This is the front cover of a serving robot's base, 1,500 a year, knocked by chairs and taken off for service. Coordinates are x sideways, y forward and z up, from the floor midway between the drive wheels. It fixes to a chassis plate whose underside is at z 85, with M4 threads at (±75, 214) and (±173, 193). A rear cover meets it at y 20 up to z 148, 229 mm from the middle at its widest; above that a band's edge slopes forward to y 51 at z 225, and the top is at z 237. A lidar at (0, 182), whose 54 mm body stands up from z 150, must see just over 180 degrees between z 173 and 191. Cameras at (±109, 223, 121) look 20 degrees outward and 15 up, 80 degrees high, through 73 x 25 mm windows. Speakers sit at (±24, 209, 116). A switch edge with a lead, 440 mm long and 410 mm across the curve, is stuck on at z 50. Tools have two parts only.

A curved cover with this many openings suits moulding at 1,500 a year. ABS, 3 mm thick, takes knocks. The mould opens forward, so the sides taper by 0.9 degrees and every opening is cut along that direction.

The lidar slot is 26 mm high and runs right across, back to y 160. That is 22 mm behind the lidar's centre, so it sees slightly past both sides. Each camera window sits on the floor of a pocket whose walls flare by 40 degrees, half the camera's height of view. The opening behind it is 60 x 16 mm, which leaves a ledge for glue.

Eleven upright slots, 24 x 3 mm, serve both speakers, and a 10 mm hole passes the switch edge's lead.

Four lugs reach under the chassis plate. Their holes run across the opening direction, so they are drilled in a jig. At the seams, tongues lap the neighbours by 6 mm. At y 20 they are 1.2 mm thick and keep the faces flush. Along the band's slope the tapers of the two covers run apart: the tongue thickens to 2 mm, and the band stands up to 1 mm proud at z 225.

The model, in build123d:

```python
"""Front skirt."""

import math
from functools import cache
from build123d import *

WALL = 3  # wall thickness
SEAM, LUG_DRAFT, LUG_HOLE = 0.3, 1.2, 4.5
SKIRT_Z, BAND_Z, RIM_Z = 28, 148, 237
BASE_ROWS = [(SKIRT_Z, 226, 240, 245), (40, 229, 243, 250), (128, 224, 246, 238), (BAND_Z, 217, 242, 234), (RIM_Z, 214, 238, 222)]  # z, half width, rear, front
SPLIT_Y = 20  # seam of the two skirts
SIDE_DRAFT, END_SWEEP, END_R, CORNER_R = 0.9, 13, 600, 72
LIDAR_Y, SLOT_Y, SLOT_Z, SLOT_H = 182, 160, 181, 26  # lidar slot
EYE_X, EYE_Y, EYE_Z, EYE_W, EYE_H = 110, 227, 122, 74, 26  # stereo camera pockets
EYE_YAW, EYE_TILT, EYE_FLARE = 20, 15, 40  # they see from 25 degrees below level to 55 above: the floor from 0.26 m, a foot from 0.13 m, a table top from 0.44 m
BUMPER_Z = 50
SKIRT_LUGS = [(-173, 193), (-75, 214), (75, 214), (173, 193)]  # x, distance from the axle
TONGUE_Z = (46, 116, 216)  # the rear skirt laps inside the front one, and that inside rear skirt and band
LEAN = 9
ARCH_Y = 42
HALF_DEPTH = 44
ARCH = Location((0, ARCH_Y, 0), (LEAN, 0, 0))
LEG_SEAM = 362
LAP = 6
LAP_T = 1.2
PLATE_Z = 85
SPEAKER_Y = 209
SPEAKER_Z = 116
SIDES = (-1, 1)


def tan(degrees):
    return math.tan(math.radians(degrees))


def both(half):
    """The corners of a right half, followed by their mirror images."""
    return [*half, *[(-p[0], *p[1:]) for p in reversed(half) if p[0]]]


def oblong(w, h, r=0, x=0, y=0):
    return [(x + i * w / 2, y + j * h / 2, r) for i, j in ((1, -1), (1, 1), (-1, 1), (-1, -1))]


def outline(corners, inset=0):
    """The face within anticlockwise corners (u, v, radius), moved in by inset."""
    points, marks = [Vector(*c[:2]) for c in corners], []
    for k, corner in enumerate(corners):
        come, go = (points[k] - points[k - 1]).normalized(), (points[(k + 1) % len(points)] - points[k]).normalized()
        turn = math.atan2(come.cross(go).Z, come.dot(go))
        inward = Vector(0, 0, 1).cross(come + go).normalized()
        tip = points[k] + inward * (inset / math.cos(turn / 2))
        if len(corner) < 3 or not corner[2]:
            marks.append([tip])
            continue
        radius = max(corner[2] - inset * math.copysign(1, turn), 0.5)
        run, rise = radius * abs(math.tan(turn / 2)), math.copysign(radius / math.cos(turn / 2) - radius, turn)
        marks.append([tip - come * run, tip + inward * rise, tip + go * run])
    edges = []
    for last, mark in zip(marks[-1:] + marks, marks):
        if (mark[0] - last[-1]).length > 1e-6:
            edges.append(Edge.make_line(last[-1], mark[0]))
        if len(mark) == 3:
            edges.append(Edge.make_three_point_arc(*mark))
    return Face(Wire(edges))


def prism(plane, corners, start, end, inset=0):
    return Solid.extrude(plane.offset(start) * outline(corners, inset), plane.z_dir * (end - start))


def lofted(plane, rows):
    """A solid through rows (height over the plane, corners, inset)."""
    return Solid.make_loft([plane.offset(h) * outline(corners, inset).outer_wire() for h, corners, inset in rows], ruled=True)


def drafted(plane, corners, start, end, draft, inset=0):
    """A prism that widens by its draft from start to end."""
    return lofted(plane, [(start, corners, inset), (end, corners, inset - abs(end - start) * tan(draft))])


def peg(at, along, d, length, draft=0):
    """A round pin of diameter d at its start, which widens by its draft."""
    plane = Plane(origin=at, z_dir=along)
    return Solid.make_cone(d / 2, d / 2 + length * tan(draft), length, plane) if draft else Solid.make_cylinder(d / 2, length, plane)


def slab(x=(-600, 600), y=(-600, 600), z=(-100, 1400)):
    return Solid.make_box(x[1] - x[0], y[1] - y[0], z[1] - z[0], Plane((x[0], y[0], z[0])))


def cut(*solids):
    add(list(solids), mode=Mode.SUBTRACT)


def keep(solid):
    add(solid, mode=Mode.INTERSECT)


def holes(points, d, plane=Plane.XY, reach=500):
    cut(*[peg(plane.from_local_coords((*p, -reach)), plane.z_dir, d, 2 * reach) for p in points])


def base_end(half, length, way):
    """The three corners of the plan at the rear (way -1) or the front (1)."""
    tip = length + END_R / math.cos(math.radians(END_SWEEP)) - END_R
    y = tip - half * tan(END_SWEEP)
    x = half - (y - way * SPLIT_Y) * tan(SIDE_DRAFT)
    return [(way * x, way * y, CORNER_R), (0, way * tip, END_R), (-way * x, way * y, CORNER_R)]


@cache
def base_skin(way, d):
    """The rear or the front of the base, running on past the seam, the floor and the rim."""
    rows, past = [(-40, *BASE_ROWS[0][1:]), *BASE_ROWS, (440, *BASE_ROWS[-1][1:])], 120
    sections = []
    for z, half, rear, front in rows:
        x, y = half + past * tan(SIDE_DRAFT), SPLIT_Y - way * past
        sections.append((z, [(way * x, y), *base_end(half, front if way > 0 else rear, way), (-way * x, y)], d))
    return lofted(Plane.XY, sections)


def lugs(points, way, z, side):
    """Tabs for M4 screws that stand in from the end wall and lie under (side -1) or on a plate's face at z."""
    with BuildPart() as tabs:
        ends = [(run, w, WALL + (run - 3) * tan(LUG_DRAFT)) for run, w in ((-7, 14), (60, 20))]
        add([lofted(Plane.XZ, [(-y - way * run, oblong(w, t, 0, x, z + side * t / 2), 0) for run, w, t in ends]) for x, y in points])
        keep(base_skin(way, 1))
    add(tabs.part)


def tongue_line(way):
    """The tongue of the rear (way -1) or the front skirt from the side, tapered to lead in"""
    low, middle, high = TONGUE_Z
    if way < 0:
        return [(SPLIT_Y - 1, low), (SPLIT_Y + LAP, low + 1), (SPLIT_Y + LAP, middle - 3), (SPLIT_Y - 1, middle - 2)]
    (y0, z0), (y1, z1) = band_line()[1:3]
    y = y0 + (y1 - y0) * (high - z0) / (z1 - z0)
    return [(y0 + 1, middle + 2), (y0 + 1, z0 - 1), (y + 2, high), (y - LAP, high - 1), (y0 - LAP, z0 + 1), (y0 - LAP, middle + 3)]


def tongues(way):
    with BuildPart() as laps:
        add(base_skin(-way, WALL - LAP_T))
        keep(prism(Plane.YZ, tongue_line(way), -300, 300))
    add(laps.part)


def rebates(way):
    """The room in a shell of that end for the tongues of the other."""
    with BuildPart() as room:
        add(base_skin(way, WALL - LAP_T - 0.2))
        keep(prism(Plane.YZ, tongue_line(-way), -300, 300, -SEAM))
    cut(room.part)


def eye_plane(side):
    """The floor of a stereo camera's pocket, turned outward and upward."""
    return Plane(Pos(side * EYE_X, EYE_Y, EYE_Z) * Rot(0, 0, 180 - side * EYE_YAW) * Rot(90 - EYE_TILT, 0, 0))


def eye_cheek(side, d):
    """The swelling that carries the lower edge of the pocket"""
    rim, line = eye_plane(side).offset(2.5 - d), oblong(EYE_W + 12, EYE_H + 12, 11)
    return Solid.make_loft([Pos(0, -back, 0) * (rim * outline(line, 1.1 * d - back * tan(10)).outer_wire()) for back in (0, 35)], ruled=True)


@cache
def front_skin(d):
    with BuildPart() as skin:
        add(base_skin(1, d))
        low, high, flare = SLOT_Z - SLOT_H / 2, SLOT_Z + SLOT_H / 2, 120 * tan(2)
        cut(prism(Plane.YZ, [(SLOT_Y, low, 3), (SLOT_Y + 120, low - flare), (SLOT_Y + 120, high + flare), (SLOT_Y, high, 3)], -300, 300, -d))
        for side in SIDES:
            add(eye_cheek(side, d))
            cut(drafted(eye_plane(side), oblong(EYE_W, EYE_H, 5), -d, 25, EYE_FLARE, -d * tan(45 - EYE_FLARE / 2)))
    return skin.part


def band_line():
    """The neighbouring band from the side; this cover ends at its front edge."""
    rear, front = [(ARCH * Location((0, s * HALF_DEPTH, LEG_SEAM - SEAM))).position for s in SIDES]
    down = lambda p, z: (p.Y + (p.Z - z) * tan(LEAN), z)
    return [(-300, BAND_Z + SEAM), (SPLIT_Y, BAND_Z + SEAM), down(front, RIM_Z - 12), (front.Y, front.Z), (rear.Y, rear.Z), (*down(rear, RIM_Z - SEAM), 16), (-300, RIM_Z - SEAM)]


drilled = True

with BuildPart() as skirt:
    add(front_skin(0))
    keep(slab(y=(SPLIT_Y, 300), z=(SKIRT_Z + SEAM, RIM_Z - SEAM)))
    cut(prism(Plane.YZ, band_line(), -300, 300, -SEAM))
    tongues(1)
    cut(front_skin(WALL))
    rebates(1)
    lugs(SKIRT_LUGS, 1, PLATE_Z, -1)
    if drilled:
        holes(SKIRT_LUGS, LUG_HOLE, Plane.XY.offset(PLATE_Z), 5)
    cut(prism(Plane.XY, both([(36, SLOT_Y - 10), (33, LIDAR_Y + 33, 30)]), SLOT_Z - 20, SLOT_Z + SLOT_H / 2 - 1))  # room for the lidar
    for side in SIDES:  # camera openings
        cut(Solid.extrude(Pos(0, 1, 0) * (eye_plane(side) * outline(oblong(EYE_W - 14, EYE_H - 10, 4))), (0, -8, 0)))
    with BuildSketch(Plane.XZ.offset(-SPEAKER_Y)):  # speaker slots and the bumper's lead
        with Locations((0, SPEAKER_Z - 4)), GridLocations(8, 0, 11, 1):
            SlotOverall(24, 3, rotation=90)
        with Locations((0, BUMPER_Z)):
            Circle(5)
    extrude(amount=-80, mode=Mode.SUBTRACT)

result = skirt.part
```
